- Carries the rubber tyre of a robotic mower's rear wheel on its hub motor.
- Datum: the outer face of the motor's flange; distances run outward along the axle.
- The motor's drum, 78 mm across, passes through. The flange has four tapped M4 holes on a 45 mm radius.
- The tyre's bore is 150 mm, and it sits from -10 to +60 mm. It is pushed on from outside and glued.
- A cover ring closes the wheel's middle from +55 mm.
- Torque into the tyre: 8 N m at most. Weight: 43 N, and 130 N in a bump.
- Wet grass, mud, stones.
- 100,000 a year.

Soft rubber on a smooth rim would creep round under 8 N m. Eight keys on the barrel, 2 mm high, take the torque: 8 N m / 75 mm is 107 N, or 13 N a key.

The rim is a PA6-GF30 moulding from a plain two-plate mould. The barrel narrows outward by 0.5°, which frees it from the mould and lets the tyre slide on. A shoulder 3 mm high at the inner end stops the tyre at -10 mm, and the glue keeps it from working off outward.

A 3 mm web lies on the motor's flange and takes the four screws. It sits near the inner end, so the barrel overhangs it by 57 mm. Eight radial ribs, 2.7 mm at the root, run from the web to +55 mm and hold the barrel round under the tyre. The nearest ones stand 22.5° from the screws, which leaves room for the driver. The barrel thins from about 3.5 mm at the web to 2.2 mm at its free end.

The model, in FreeCAD:

```python
"""Rear rim. Z runs outward along the axle; the datum, the outer face of the motor's flange, is at z = 151."""

import math
import FreeCAD as App
import Part
from FreeCAD import Vector

DRUM_D = 78
DRUM_END = 206
FLANGE = (144, 151)
BOLT_R = 45
WHEEL_BOLTS = (4, 11.25)
RIM_R, RIM_FROM, RIM_TO, RIM_RIBS = 75, 138, 211, 8
TYRE_FROM = 141


def tan(degrees):
    return math.tan(math.radians(degrees))


def polar(r, degrees):
    return r * math.cos(math.radians(degrees)), r * math.sin(math.radians(degrees))


def ring_of(r, count, first=0):
    return [polar(r, first + 360 * k / count) for k in range(count)]


def rib(a, b, root, tip, thick, draft):
    """A straight rib along X from a to b that is this thick at its root."""
    side = thick / 2
    run = (tip - root) * tan(draft)
    wedge = Part.makeWedge(a, root, -side, -side + run, a + run, b, tip, side, side - run, b - run)
    return wedge.rotated(Vector(0, 0, 0), Vector(1, 0, 0), 90)


def spun(solid, count, first=0):
    """Copies of a solid, evenly round Z."""
    return [solid.rotated(Vector(0, 0, 0), Vector(0, 0, 1), first + 360 * k / count) for k in range(count)]


def section(profile):
    """A face through corners (r, z) or (r, z, radius), to revolve about Z."""
    points, turns = [Vector(c[0], 0, c[1]) for c in profile], []
    for k, (corner, p) in enumerate(zip(profile, points)):
        if len(corner) < 3:
            turns.append([p])
            continue
        a, b = (points[k - 1] - p).normalize(), (points[(k + 1) % len(points)] - p).normalize()
        half = a.getAngle(b) / 2
        run = corner[2] / math.tan(half)
        turns.append([p + a * run, p + (a + b).normalize() * (corner[2] * (1 / math.sin(half) - 1)), p + b * run])
    edges = []
    for turn, following in zip(turns, turns[1:] + turns[:1]):
        if len(turn) == 3:
            edges.append(Part.Arc(*turn).toShape())
        edges.append(Part.LineSegment(turn[-1], following[0]).toShape())
    return Part.Face(Part.Wire(edges))


def rim_radius(z):
    return RIM_R - (z - TYRE_FROM) * tan(0.5)


def rim_keys():
    return spun(rib(RIM_R - 2, RIM_R + 2, TYRE_FROM - 1, RIM_TO - 8, 3.4, 0.5), RIM_RIBS)


web = FLANGE[1]
rim = section([
    (RIM_R - 3.4, RIM_FROM),
    (RIM_R + 3, RIM_FROM),
    (RIM_R + 3, TYRE_FROM),
    (RIM_R, TYRE_FROM),
    (rim_radius(RIM_TO), RIM_TO),
    (rim_radius(RIM_TO) - 2.2, RIM_TO),
    (RIM_R - 3.6, web + 3, 1.5),
    (DRUM_D / 2 + 0.15, web + 3),
    (DRUM_D / 2 + 0.15, web),
    (RIM_R - 3.7, web, 1.5),
]).revolve(Vector(0, 0, 0), Vector(0, 0, 1), 360)

ribs = spun(rib(DRUM_D / 2 + 0.2, RIM_R - 1.5, web + 1, DRUM_END, 2.7, 0.5), RIM_RIBS, 180 / RIM_RIBS + 11.25)
rim = rim.multiFuse(ribs).removeSplitter()
roots = [
    e for e in rim.Edges
    if e.Length > 20
    and isinstance(e.Curve, (Part.Line, Part.LineSegment))
    and all(abs(v.Z - (web + 3)) < 0.1 for v in e.Vertexes)
]
rim = rim.makeFillet(1.2, roots)

rim = rim.multiFuse(rim_keys()).removeSplitter()
rim = rim.cut([Part.makeCylinder(4.5 / 2, 5, Vector(x, y, web - 1)) for x, y in ring_of(BOLT_R, *WHEEL_BOLTS)])

result = rim
Part.show(result)
```
